This is the rear half of a toy robot's egg-shaped body. It houses two AAA cells and carries a tail roller. Millimetres: x across, y rearward from the seam, z up from the floor.
- Front half: bosses 4 across, for 2 x 20 screws, end at x ±17.4, y 1, z 42.2 and x ±9.4, y 7.5, z 7.9.
- Cells: 10.5 x 44.5 at most, upright at x ±7.8, y 16.2, from z 4.6; the one at x -7.8 stands pip up, its pip at least 0.8 high, and 1.2 on the cell as drawn.
- Sprung contacts above them may be pushed 0.5 past the longest cell.
- Link contact under the cells: 0.3 thick, with two fingers 5 wide that reach in through the bay's front wall, and a pip 0.6 high on each.
- Removable cover behind: 26.3 wide, held by two tongues 4 wide at x ±7, y 22, and by an M2 screw at x 0, z 43, whose nut sits in this part.
- Slide switch: body 3.7 x 3.6 x 8.6, its face at x -18.3, y 15, z 33.9.
- Head: its floor, the sensor carrier, has its underside at z 48.6, and its board at z 56.5.
- Roller: 9 x 1.8, on a 1.5 pin at y 22.2, z 4.5, 4.2 long, its last 1.2 knurled to bite 0.1 deeper; the pin must stay with the cover off.
- Wheels: 26 across, 7 wide, centred at x ±22, on an axle at y -3.7, z 13, in bosses 4.7 across.
- Arm necks: 6 across at y 0, z 38.5; a rubber pad, 2.6 x 3.6 x 1.4, presses on each arm's inner end.
- Drops of 0.85 m with 11.5 g cells inside.
- 200,000 a year.

The cells decide the inside. Their bay opens rearward, so the mould's main halves form it along y. ABS takes the knocks, in a 1.4 mm skin.

Cradles at z 16 and z 35, 10.7 mm across, hold each cell upright. In a fall a cell could flatten its sprung contact, so a rib and a ledge stop it 0.4 mm above the longest cell. The cell that stands pip up meets them with its shoulder, so its stops sit 1.1 mm lower, at z 48.4. Only 0.8 mm lower, they would suit just the lowest pip: one of 1.2 mm would push the contact 0.8 mm past the longest cell, 0.3 mm too far. At z 48.4 it goes 0.5 mm past, the most that the contact may. The longest cell with the lowest pip clears these stops by only 0.1 mm. Their undersides are therefore level, as draft would take 0.07 mm of that, and the tool is cut to that height in steps.

The front half's bosses seat in shallow sockets, and a 1.2 mm floor lies under each screw head. Round arches of 14.3 mm radius leave 1.3 mm round the wheels. The arm necks run in half seats of 6.2 mm at the seam.

The roller turns between two cheeks. Its pin hole is blind in the far one, so the pin stops there. The hole is only 0.02 mm under size, too little to rely on in ABS; the pin's knurl, which bites 0.1 mm deeper into the near cheek, keeps it in. One side core forms that hole, and a second the slots for the cover's tongues.

The part in build123d (millimetres):

```python
"""Rear shell."""

from functools import cache
from math import cos, radians, tan
from build123d import *

WALL = 1.4
RIB = 1.2
DRAFT = 0.6
BOSS_D = 4.0
CLEAR_D = 2.3
PLAY = 0.12
WELL_D, TUBE_D = 4.2, 6.4  # a screw head's well and the tube round it
DECK_Z = 48.6  # underside of the sensor carrier
NECK_R = 22.3  # the body's top opening
BOARD_Z = 56.5
BELLY = ((5, 1), 15, ((27, 55.5), (68, 28)))  # where the profile starts (radius, height), its heading, and its arcs (radius, angle)
BOTTOM_Z = 1.8
SHOULDER_SLOPE, SHOULDER_EDGE_R = 20, 0.8
FACET = ((27.8, 47.4), (25.8, 42), (25.8, 33), (27.2, 26))  # the flat under each arm: x, z
FACET_DRAFT = 5
UPPER_SCREW_X, UPPER_SCREW_Z, UPPER_BOSS_Y = 17.4, 42.2, 1
LOWER_SCREW_X, LOWER_SCREW_Z, LOWER_BOSS_Y = 9.4, 7.9, 7.5
SHELL_SCREWS = [(s * x, y, z) for x, y, z in ((UPPER_SCREW_X, UPPER_BOSS_Y, UPPER_SCREW_Z), (LOWER_SCREW_X, LOWER_BOSS_Y, LOWER_SCREW_Z)) for s in (1, -1)]
KEEL_X, KEEL_Z, KEEL_TOP_Z, KEEL_CORNER_R, BACK_R = 15.1, 2, 35, 2, 26.3
CELL_X, CELL_Y, CELL_D, CELL_L, CELL_L_MAX, CELL_PIP_MIN = 7.8, 16.2, 10.5, 44.3, 44.5, 0.8
BAY_X, BAY_Y, BAY_FLOOR_Z, BAY_TOP_Z, BAY_TOP_R = 13.2, 11, 3.7, 53.4, 22.6
BAY_WALL_Y = BAY_Y - WALL
CRADLES_Z = (16, 35)
STRIP_T, LINK_T = 0.2, 0.3
FINGER_W = 5
FINGER_L = 8.8
PIP_H = 0.6
CELL_Z = BAY_FLOOR_Z + LINK_T + PIP_H
RAMP_W, RAMP_Y, RAMP_L = 3, BAY_WALL_Y + FINGER_L + 0.1, 3  # lifts a cell over the finger's end
CELL_STOP_GAP, CELL_STOP_X, CELL_STOP_Y = 0.4, 3.45, 17.6  # above the longest cell; from the cell's axis; where the stops end
SHOULDER_STOP_GAP = 0.1  # above the shoulder of the longest cell with the lowest pip: a pip of 1.2 then goes 0.5 past the longest cell
LEAF_W, LEAF_TAB_W, LEAF_TAB_L, LEAF_ROOT_Y = 6, 3.6, 3.8, 3.6  # the sprung upper contacts
LEAF_TIP_W, LEAF_TAPER = 2.4, (3, 9.4)  # the heel is narrower than a negative end
LEAF_EYE_D, LEAF_EYE_Y, LEAF_FULCRUM = 1.2, -2.6, 2
LEAF_BARB = ((0, -0.35), (0.1, -0.35), (0, -1.1))  # out from the tab's edge, and from its root
LEAF_FLAT, LEAF_R, LEAF_LEGS = 2.6, 1.2, ((7.4, -4), (2.8, -24), (5.8, 33))  # length and slope of arm, heel and lip
NOSE_W, NOSE_Z, NOSE_TOP_Z = 6.6, 48.6, 52
DOOR_SCREW_Z = 43
DOOR_SEAT_Y = 22.6
WASHER_T = 0.8
NUT_AF, NUT_H = 4, 1.6  # ISO 4032 M2
TONGUE_X, TONGUE_W, TONGUE_Y = 7, 4, 22
ROLLER_D, ROLLER_W, ROLLER_Y, FORK_X = 9, 1.8, 22.2, 2.35
ROLLER_PIN_D = 1.5
ROLLER_PIN_L = 4.2
ROLLER_PRESS = 0.02
SWITCH_X = -18.3
SWITCH_Y = 15
SWITCH_Z = 33.9
SWITCH_BODY = (3.7, 3.6, 8.6)
ARM_Z = 38.5
STUB_X = 25.9
ARM_NECK_D = 6
ARM_HEAD_X = 23.9
ARM_HEAD_T = 1.6
ARM_PLAY = 0.2
PAD_Y, PAD_T, PAD_W, PAD_L, PAD_SQUEEZE = 1.4, 1.4, 2.6, 3.6, 0.5  # the rubber pad on the end of the arm's head
PAD_SHANK_D, PAD_SHANK_L = 1.3, 2.5
PAD_X = ARM_HEAD_X - ARM_HEAD_T + PAD_SQUEEZE - PAD_T / 2
WHEEL_D = 26
AXLE_Y, AXLE_Z = -3.7, WHEEL_D / 2  # 6.3 ahead of the centre of mass: the tail stays down on a slope of 10 degrees, or braked at up to 1.8 m/s2
ARCH_R, ARCH_X, ARCH_ROOF_Z = 14.3, 17.25, 27.8
AXLE_BOSS_D = 4.7
X, Y, Z = Vector(1, 0, 0), Vector(0, 1, 0), Vector(0, 0, 1)


def slope(angle):
    return tan(radians(angle))


def pin(start, way, d, length, draft=DRAFT):
    """A round boss or hole, d across at start, that widens by its draft along way."""
    base = Plane(start, z_dir=way)
    return Solid.make_cone(d / 2, d / 2 + length * slope(draft), length, base) if draft else Solid.make_cylinder(d / 2, length, base)


def prism(corners, y0, y1, draft=DRAFT):
    """A convex outline (x, z) at y0 that widens by its draft toward y1."""
    start = Wire.make_polygon([(x, y0, z) for x, z in corners])
    end = (start.offset_2d(abs(y1 - y0) * slope(draft), Kind.INTERSECTION) if draft else start).moved(Pos(Y=y1 - y0))
    return Solid.make_loft([start, end], ruled=True)


def block(x0, x1, z0, z1, y0, y1, draft=DRAFT):
    """A rib or pocket along y."""
    return prism([(x0, z0), (x1, z0), (x1, z1), (x0, z1)], y0, y1, draft)


def profile(curve, inset):
    """The area between the axis and a rising chain of tangent arcs, moved into the material by inset."""
    start, heading, arcs = curve
    way = X.rotate(Axis.Z, heading)
    first = here = Vector(*start) + way.rotate(Axis.Z, 90) * inset
    with BuildSketch() as area:
        with BuildLine():
            for radius, angle in arcs:
                arc = JernArc(here, way, radius - inset, angle)
                here, way = arc @ 1, arc % 1
            Polyline(here, (0, here.Y), (0, first.Y), first)
        make_face()
    return area.sketch


@cache
def egg(inset=0.0):
    """The rear half of the body's solid shape, inset from its skin."""
    top = DECK_Z - inset / cos(radians(SHOULDER_SLOPE))
    with BuildPart() as half:
        with BuildSketch(Plane.XZ) as section:
            add(profile(BELLY, inset))
            Polygon((NECK_R - 3, top + 3 * slope(SHOULDER_SLOPE)), (NECK_R + 8, top - 8 * slope(SHOULDER_SLOPE)), (NECK_R + 8, 60), (-1, 60), (-1, top + 3 * slope(SHOULDER_SLOPE)), align=None, mode=Mode.SUBTRACT)
            if not inset:
                fillet(section.vertices().sort_by(Axis.X)[-1], SHOULDER_EDGE_R)
        revolve(axis=Axis.Z, revolution_arc=180)
        split(bisect_by=Plane((0, 0, BOTTOM_Z + inset), z_dir=(0, -slope(1), 1)))
        for side in (1, -1):
            with BuildSketch(Plane.XZ.offset(1)):
                with BuildLine():
                    a, b, c, d = [(side * (x - inset + slope(FACET_DRAFT)), z) for x, z in FACET]
                    TangentArc(b, a, tangent=(0, 1))
                    Line(b, c)
                    TangentArc(c, d, tangent=(0, -1))
                    Polyline(d, (side * 32, d[1]), (side * 32, a[1]), a)
                make_face()
            extrude(amount=22, dir=(-side * slope(FACET_DRAFT), 1, 0), mode=Mode.SUBTRACT)
    return half.part


@cache
def keel(inset=0.0, way=1, length=30, taper=1):
    """The battery box, which runs straight down the back."""
    with BuildPart() as box:
        with BuildSketch(Plane.XZ):
            with Locations((0, (KEEL_Z + KEEL_TOP_Z) / 2)):
                RectangleRounded(2 * (KEEL_X - inset), KEEL_TOP_Z - KEEL_Z - 2 * inset, KEEL_CORNER_R + 0.6 - inset)
        extrude(amount=-way * length, taper=taper)
        add(pin((0, 0, 0), Z, 2 * (BACK_R - inset), 50, 0).rotate(Axis.Z, -90 * way), mode=Mode.INTERSECT)
    return box.part


@cache
def trunk(way, inset=0.0):
    """The front (way -1) or rear (way 1) half of the body as a solid."""
    return egg(inset) + keel(inset) if way > 0 else egg(inset).rotate(Axis.Z, 180)


def arch_slab(way, side, x0, x1, top):
    """A wall along y beside a wheel, thicker toward the skin."""
    return block(side * x0, side * x1, 0, top, 0, way * 28)


def wheel_arch(way, side):
    """The room that a wheel takes out of the shell."""
    with BuildPart() as arch:
        with BuildSketch(Plane.YZ):
            with Locations((AXLE_Y, AXLE_Z)):
                Circle(ARCH_R)
                if way < 0:
                    Rectangle(-AXLE_Y, 2 * ARCH_R, align=(Align.MIN, Align.CENTER))
        extrude(amount=side * 60)
        add(arch_slab(way, side, -ARCH_X, ARCH_X, 40).moved(Pos(Z=-5)), mode=Mode.SUBTRACT)
        split(bisect_by=Plane.XZ, keep=Keep.TOP if way < 0 else Keep.BOTTOM)
    return arch.part


def arm_seat(side):
    return pin((side * (ARM_HEAD_X - 0.5), 0, ARM_Z), X * side, ARM_NECK_D + ARM_PLAY, 40, 0)


def pad_holder(side):
    """A rib that holds a friction pad against the end of the arm's head, and a socket for the pad's shank. It is tied to the screw tube."""
    back_x, half_w, mouth_y = PAD_X - PAD_T / 2, PAD_W / 2 - 0.1, PAD_Y - 0.4
    with BuildPart() as holder:
        add(block(side * (back_x - 0.9), side * (ARM_HEAD_X - ARM_HEAD_T - 0.2), ARM_Z - half_w - 1, ARM_Z + half_w + 1, mouth_y, 20))
        add(block(side * (UPPER_SCREW_X + 1.5), side * (back_x - 0.3), ARM_Z + half_w, UPPER_SCREW_Z - 0.6, mouth_y + 0.2, 20))
        add(block(side * back_x, side * (back_x + PAD_T), ARM_Z - half_w, ARM_Z + half_w, PAD_Y + PAD_L, 0), mode=Mode.SUBTRACT)
        add(block(side * back_x, side * STUB_X, ARM_Z - half_w - 0.1, ARM_Z + half_w + 0.1, PAD_Y + PAD_L, 20))
        add(trunk(1, WALL / 2), mode=Mode.INTERSECT)
        add(pin((side * PAD_X, PAD_Y + PAD_L, ARM_Z), Y, PAD_SHANK_D - 0.05, PAD_SHANK_L + 1, -DRAFT), mode=Mode.SUBTRACT)
    return holder.part


@cache
def half_shell(way):
    """What front and rear shell share: skin, wheel arches and arm seats."""
    core = trunk(way, WALL / 2)
    with BuildPart() as shell:
        add(trunk(way))
        add([trunk(way, WALL), pin((0, 0, DECK_Z - 4), Z, 2 * NECK_R, 12, 0)], mode=Mode.SUBTRACT)
        for side in (1, -1):
            add(arch_slab(way, side, ARCH_X - RIB, ARCH_X, ARCH_ROOF_Z + RIB) & core)
            add(block(side * (ARCH_X - RIB), side * 30, ARCH_ROOF_Z, ARCH_ROOF_Z + RIB, 0, way * 28) & core)
            add([wheel_arch(way, side), arm_seat(side)], mode=Mode.SUBTRACT)
    return shell.part


def bay(grow=0.0):
    """The room for the cells, or that room with so much wall round it."""
    return block(-BAY_X - grow, BAY_X + grow, BAY_FLOOR_Z - min(grow, 0.6), BAY_TOP_Z + grow, BAY_Y - grow, 34)


def nose(side, grow=0.0):
    """The pocket ahead of the bay in which an upper contact is rooted."""
    return block(side * CELL_X - NOSE_W / 2 - grow, side * CELL_X + NOSE_W / 2 + grow, NOSE_Z - grow, NOSE_TOP_Z + grow, LEAF_ROOT_Y - grow, BAY_Y + 0.1 - grow / 2)


def switch_pocket(grow=0.0):
    return block(SWITCH_X - 2.2 - grow, SWITCH_X + 2.2 + grow, SWITCH_Z - 3.6 - grow, SWITCH_Z + 3.6 + grow, SWITCH_Y + RIB - grow, 30, 1)


def screw_well(x, y, z, grow=0.0, depth=None):
    """The well for a screw's head, behind a floor at y. The lower wells open into the battery bay."""
    depth = depth or (28 if z == UPPER_SCREW_Z else BAY_Y - y - RIB + grow + 0.05)
    return pin((x, y + RIB - grow, z), Y, WELL_D + 2 * grow, depth)


def tongue_slot(side):
    return block(side * TONGUE_X - TONGUE_W / 2 - 0.2, side * TONGUE_X + TONGUE_W / 2 + 0.2, -20, BAY_FLOOR_Z, TONGUE_Y - 0.4, TONGUE_Y + RIB + 0.1, 0)


def roller_pin_hole():
    """Blind in the far cheek, where the pin comes to a stop."""
    return pin((FORK_X - ROLLER_PIN_L, ROLLER_Y, ROLLER_D / 2), X, ROLLER_PIN_D - ROLLER_PRESS, 50, 0)


def roller_pin_way():
    """A notch in the bay's side, through which the roller's pin is pushed home."""
    return block(BAY_X - 1, KEEL_X + 2, BAY_FLOOR_Z, ROLLER_D / 2 + 1, ROLLER_Y - 1, 30, 0)


def leaf_slit(x):
    """The slit for an upper contact's tab: the tab bears on its floor, and the leaf on the fulcrum behind it."""
    floor = leaf_z() - STRIP_T / 2
    return block(x - LEAF_TAB_W / 2 + 0.03, x + LEAF_TAB_W / 2 - 0.03, floor, floor + STRIP_T + PLAY, LEAF_ROOT_Y - 2, LEAF_ROOT_Y + LEAF_FULCRUM - 0.9, 0)


def pip_way(x):
    """The way by which a pip of the link passes the bay's wall, as far as the ramp."""
    return block(x - RAMP_W / 2, x + RAMP_W / 2, BAY_FLOOR_Z, CELL_Z + 0.05, RAMP_Y, LOWER_BOSS_Y - 1.5)


def cell_stops(x, z):
    """A rib and a ledge beside an upper contact, level underneath: in a fall the cell meets them at z, to spare the leaf."""
    out = 1 if x > 0 else -1
    rib = block(x - out * CELL_STOP_X, x - out * (CELL_STOP_X + RIB), z, BAY_TOP_Z + 0.5, CELL_STOP_Y, BAY_Y - 0.5)
    ledge = block(x + out * CELL_STOP_X, out * (BAY_X + 0.5), z, z + WALL, CELL_STOP_Y, BAY_Y - 0.5)
    return [stop.split(Plane((0, CELL_STOP_Y, z + 0.5), z_dir=(0, -slope(30), 1))).split(Plane.XY.offset(z)) for stop in (rib, ledge)]


def leaf_path():
    """The upper contact's centre line, from its root rearward: y and z of each corner."""
    corners = [Vector(-LEAF_TAB_L, 0), Vector(LEAF_FLAT, 0)]
    for length, angle in LEAF_LEGS:
        corners.append(corners[-1] + X.rotate(Axis.Z, angle) * length)
    return corners


@cache
def make_spring_contact():
    """Rooted in a slit by its barbed tab, which the lead is soldered to."""
    with BuildPart() as contact:
        with BuildSketch(Plane.YZ):
            with BuildLine():
                FilletPolyline(*leaf_path(), radius=LEAF_R + STRIP_T / 2)
            trace(line_width=STRIP_T)
        extrude(amount=LEAF_W / 2, both=True)
        with BuildSketch(Plane.XY.offset(-1)):
            with Locations((0, -LEAF_TAB_L / 2)):
                Rectangle(LEAF_W + 1, LEAF_TAB_L)
                Rectangle(LEAF_TAB_W, LEAF_TAB_L, mode=Mode.SUBTRACT)
            for side in (1, -1):
                Polygon(*[(side * (LEAF_TAB_W / 2 + out), y) for out, y in LEAF_BARB[::side]], align=None, mode=Mode.SUBTRACT)
                taper = ((LEAF_W / 2, LEAF_TAPER[0]), (LEAF_W, LEAF_TAPER[0]), (LEAF_W, 20), (LEAF_TIP_W / 2, 20), (LEAF_TIP_W / 2, LEAF_TAPER[1]))
                Polygon(*[(side * x, y) for x, y in taper[::side]], align=None)
            with Locations((0, LEAF_EYE_Y)):
                Circle(LEAF_EYE_D / 2)
        extrude(amount=4, both=True, mode=Mode.SUBTRACT)
    return contact.part


def leaf_z():
    """Height of the upper contacts' roots, with their heels on the cells."""
    return CELL_Z + CELL_L - make_spring_contact().bounding_box().min.Z


core, leaf = trunk(1, WALL / 2), leaf_z()
body_x, body_y, body_z = SWITCH_BODY
with BuildPart() as shell:
    add(half_shell(1))
    add([bay(WALL) & core, bay(WALL) & pin((0, 0, 40), Z, 2 * BAY_TOP_R, 20, 0)])
    add([nose(side, RIB) for side in (1, -1)])
    add(block(-RIB / 2, RIB / 2, BAY_TOP_Z + RIB, BOARD_Z - 0.2, BAY_WALL_Y, 30) & pin((0, 0, 40), Z, 2 * BAY_TOP_R, 20, 0))  # backs the board under the button
    for side in (1, -1):  # the friction pad's holder, and the tongue that cradles the axle's boss and shuts it in its slot
        add(pad_holder(side))
        tongue = block(side * (ARCH_X - RIB), side * ARCH_X, AXLE_Z - AXLE_BOSS_D / 2 + 0.1, AXLE_Z + AXLE_BOSS_D / 2 - 0.1, AXLE_Y + 1.7, 0, 0)
        add(tongue - pin((0, AXLE_Y, AXLE_Z), X * side, AXLE_BOSS_D + 0.15, 20, 0))
    # screw tubes, nut boss and switch seat
    for x, y, z in SHELL_SCREWS:
        add(pin((x, y - 1, z), Y, TUBE_D, 28 if z == UPPER_SCREW_Z else BAY_Y - y) & core)
    for side in (1, -1):
        add(block(side * (BAY_X + 0.5), side * (UPPER_SCREW_X - 2), UPPER_SCREW_Z - 2.2, UPPER_SCREW_Z + 2.2, BAY_WALL_Y + 0.3, 26) & core)
    add(pin((0, BAY_WALL_Y - NUT_H - 0.2, DOOR_SCREW_Z), Y, 6.8, NUT_H + 0.5))
    add(block(SWITCH_X - body_x / 2 - WALL - 0.3, -BAY_X - 0.5, ARCH_ROOF_Z + 0.6, UPPER_SCREW_Z - 2, SWITCH_Y - 2.6, 26) & core)
    add([bay(), nose(1), nose(-1), switch_pocket()], mode=Mode.SUBTRACT)
    add(block(SWITCH_X - (body_x + PLAY) / 2, SWITCH_X + (body_x + PLAY) / 2, SWITCH_Z - (body_z + PLAY) / 2, SWITCH_Z + (body_z + PLAY) / 2, SWITCH_Y, SWITCH_Y - body_y), mode=Mode.SUBTRACT)
    add(block(SWITCH_X - 1, SWITCH_X + 1, SWITCH_Z - 2, SWITCH_Z + 2, SWITCH_Y - 0.1, SWITCH_Y + 2, 0), mode=Mode.SUBTRACT)
    # cradles, divider, door post, roller fork and the cells' stops inside the bay
    cells = [pin((side * CELL_X, CELL_Y, 0), Z, CELL_D + 0.2, 50, 0) for side in (1, -1)]
    for z in CRADLES_Z:
        add(block(-BAY_X - 0.5, BAY_X + 0.5, z - RIB / 2, z + RIB / 2, CELL_Y - 2.2, BAY_Y - 0.5) - cells)
    add(block(-RIB / 2, RIB / 2, ROLLER_D + 1, DOOR_SCREW_Z, CELL_Y + 1, BAY_Y - 0.5))
    add(pin((0, DOOR_SEAT_Y - WASHER_T, DOOR_SCREW_Z), -Y, 4.6, DOOR_SEAT_Y - WASHER_T - BAY_Y + 0.5))
    for side in (1, -1):
        add(block(side * (ROLLER_W / 2 + 0.2), side * FORK_X, KEEL_Z + 1, ROLLER_D / 2 + 4, ROLLER_Y + 2.6, BAY_Y - 0.5))
    top_z = CELL_Z + CELL_L_MAX  # the cell that stands pip up is stopped by its shoulder
    add([*cell_stops(CELL_X, top_z + CELL_STOP_GAP), *cell_stops(-CELL_X, top_z - CELL_PIP_MIN + SHOULDER_STOP_GAP)])
    add(block(-ROLLER_W / 2 - 0.1, ROLLER_W / 2 + 0.1, 0, ROLLER_D, ROLLER_Y - ROLLER_D / 2 - 0.6, 30), mode=Mode.SUBTRACT)
    add([roller_pin_hole(), roller_pin_way(), tongue_slot(1), tongue_slot(-1)], mode=Mode.SUBTRACT)
    # holes for the screws, the nut and the contacts
    for x, y, z in SHELL_SCREWS:
        add([screw_well(x, y, z), pin((x, y, z), -Y, BOSS_D + 0.15, 1.1, 5), pin((x, y, z), Y, CLEAR_D, 2, 0)], mode=Mode.SUBTRACT)
    add(pin((0, BAY_WALL_Y, DOOR_SCREW_Z), Y, CLEAR_D - 0.1, DOOR_SEAT_Y - BAY_WALL_Y), mode=Mode.SUBTRACT)
    with BuildSketch(Plane.XZ.offset(-BAY_WALL_Y)):
        with Locations((0, DOOR_SCREW_Z)):
            RegularPolygon((NUT_AF - 0.04) / 2, 6, major_radius=False)
    extrude(amount=3, mode=Mode.SUBTRACT)
    for x in (CELL_X, -CELL_X):
        with BuildSketch(Plane.YZ.offset(x)):  # the finger's bed, and the ramp behind its end
            crest_z, under_z = BAY_FLOOR_Z + LINK_T + 0.05, BAY_FLOOR_Z - 0.3
            Polygon((BAY_Y - 0.1, under_z), (RAMP_Y + RAMP_L, under_z), (RAMP_Y + RAMP_L, under_z + 0.1), (RAMP_Y, crest_z), (RAMP_Y, BAY_FLOOR_Z), (BAY_Y - 0.1, BAY_FLOOR_Z), align=None)
        extrude(amount=RAMP_W / 2, both=True)
        add([block(x - FINGER_W / 2 + 0.03, x + FINGER_W / 2 - 0.03, BAY_FLOOR_Z, BAY_FLOOR_Z + LINK_T + PLAY, BAY_WALL_Y - 0.1, BAY_Y + 0.1, 0), pip_way(x)], mode=Mode.SUBTRACT)
        add(block(x - NOSE_W / 2 - 0.3, x + NOSE_W / 2 + 0.3, leaf + STRIP_T / 2, NOSE_TOP_Z + 0.2, LEAF_ROOT_Y - 0.1, LEAF_ROOT_Y + LEAF_FULCRUM, 0))
        add(leaf_slit(x), mode=Mode.SUBTRACT)

result = shell.part
```
